This gear takes the drive of a pool robot from its gear motor to a toothed ring inside the track wheel.

- Ring: acetal, 48 internal teeth, module 2.25, 20°, profile shifted outward by 0.4 of the module, 16 mm wide; centre distance 40.5 mm.
- Torque 2.7 N m, 3.4 N m at peak; 110 rpm, reversing.
- The shaft carries a steel hexagon, 16 mm across flats. Axially, with the motor flange's nose at 0, the hexagon runs from 0.3 to 11.9 mm and the shaft ends at 12.3 mm, with an M3 thread 8 mm deep in its end.
- Room: from the nose to the wheel's web at 16.8 mm.
- Chlorinated water with fine grit, no grease.
- It must come off for service of the shaft seal.
- 60,000 a year.

A 4:1 step at a 40.5 mm centre distance fixes 12 teeth. So few would be undercut at standard proportions, so the profile is shifted outward by 0.4 of the module, which thickens the roots.

Acetal runs wet without grease and is moulded ready to use. The teeth carry 2.7 N m / 13.5 mm = 200 N over a width of 14 mm, about 20 MPa at the root. They are thinned by 0.2 mm for backlash, so that grit and swelling don't bind the mesh. Sharp corners at their roots could more than double that stress and start cracks as the drive reverses, so the roots have a radius of 0.5 mm; the ring's tips stay 0.55 mm off the roots, and so clear it.

The hexagonal pocket is 10.5 mm deep and tapers from 16.3 mm to nearly 16, so it goes on easily and ends up close. At the peak torque its flats see about 8 MPa. The pocket's corners point at teeth, so 2.8 mm remain between the pocket and the tooth roots.

The pocket's floor lands on the shaft's end. A countersunk M3 screw through the 3.5 mm floor holds the gear, with its head flush so that it clears the wheel's web.

CAD program (CadQuery, mm):

```python
"""Pinion. z = 0 is its inner face, 1.8 mm beyond the flange's nose; z points outward, to the wheel's web."""

import math
import cadquery as cq

FINE_DRAFT = 0.6  # ribs, bosses, bores and teeth
MODULE, GEAR_SHIFT, BACKLASH = 2.25, 0.4, 0.4
PINION_TEETH = 12
TOOTH_ROOT_R = 0.5  # against cracks; stays below the reach of the ring's tips
GEAR_X, GEAR_W = 172, 14
GEAR_HEX = 16
GEARBOX_X = 152
DRIVE_SHAFT_END = 30.5


def rise(length, angle):
    return abs(length) * math.tan(math.radians(angle))


def polar(radius, angle):
    return radius * math.cos(math.radians(angle)), radius * math.sin(math.radians(angle))


def toothed(module, teeth, z0, z1, root, tip, shift=0.0, thin=BACKLASH / 2):
    """Involute teeth of 20 degrees, the first on +x, with draft."""
    pressure, pitch = math.radians(20), module * teeth / 2
    base = pitch * math.cos(pressure)

    def section(z, less):
        def flank(radius):
            roll = math.acos(min(base / radius, 1))
            width = module * (math.pi / 2 + 2 * shift * math.tan(pressure)) - thin
            return math.degrees(width / 2 / pitch + math.tan(pressure) - pressure - math.tan(roll) + roll - 1.3 * less / radius)

        def side(n, s):
            return [cq.Vector(*polar(r - less, 360 * n / teeth + s * flank(r)), z) for r in radii]

        radii, edges = [root + (tip - root) * k / 5 for k in range(6)], []
        for k in range(teeth):
            up, down, on = side(k, -1), side(k, 1), side(k + 1, -1)
            edges += [
                cq.Edge.makeSpline(up),
                cq.Edge.makeLine(up[-1], down[-1]),
                cq.Edge.makeSpline(down[::-1]),
                cq.Edge.makeLine(down[0], on[0]),
            ]
        return cq.Wire.assembleEdges(edges)

    return cq.Solid.makeLoft([section(z0, 0), section(z1, rise(z1 - z0, FINE_DRAFT))], True)


def small_gear(teeth):
    pitch = MODULE * teeth / 2
    return toothed(MODULE, teeth, 0, GEAR_W, pitch - 0.85 * MODULE, pitch + 1.28 * MODULE, GEAR_SHIFT)


def pinion_pocket():
    return (
        cq.Workplane("XY")
        .polygon(6, 2 * (GEAR_HEX + 0.3) / math.sqrt(3))
        .extrude(GEARBOX_X + DRIVE_SHAFT_END - GEAR_X, taper=FINE_DRAFT)
    )


def at_root(edge):
    """The teeth's long edges at their roots."""
    middle = edge.Center()
    return 1 < middle.z < GEAR_W - 1 and math.hypot(middle.x, middle.y) < MODULE * PINION_TEETH / 2


pinion = (
    cq.Workplane(obj=small_gear(PINION_TEETH))
    .edges()
    .filter(at_root)
    .fillet(TOOTH_ROOT_R)
    .cut(pinion_pocket())
    .faces(">Z")
    .workplane(origin=(0, 0, GEAR_W))
    .cskHole(3.2, 6.8, 90)  # for an M3 countersunk screw whose head is flush
)

result = pinion
```
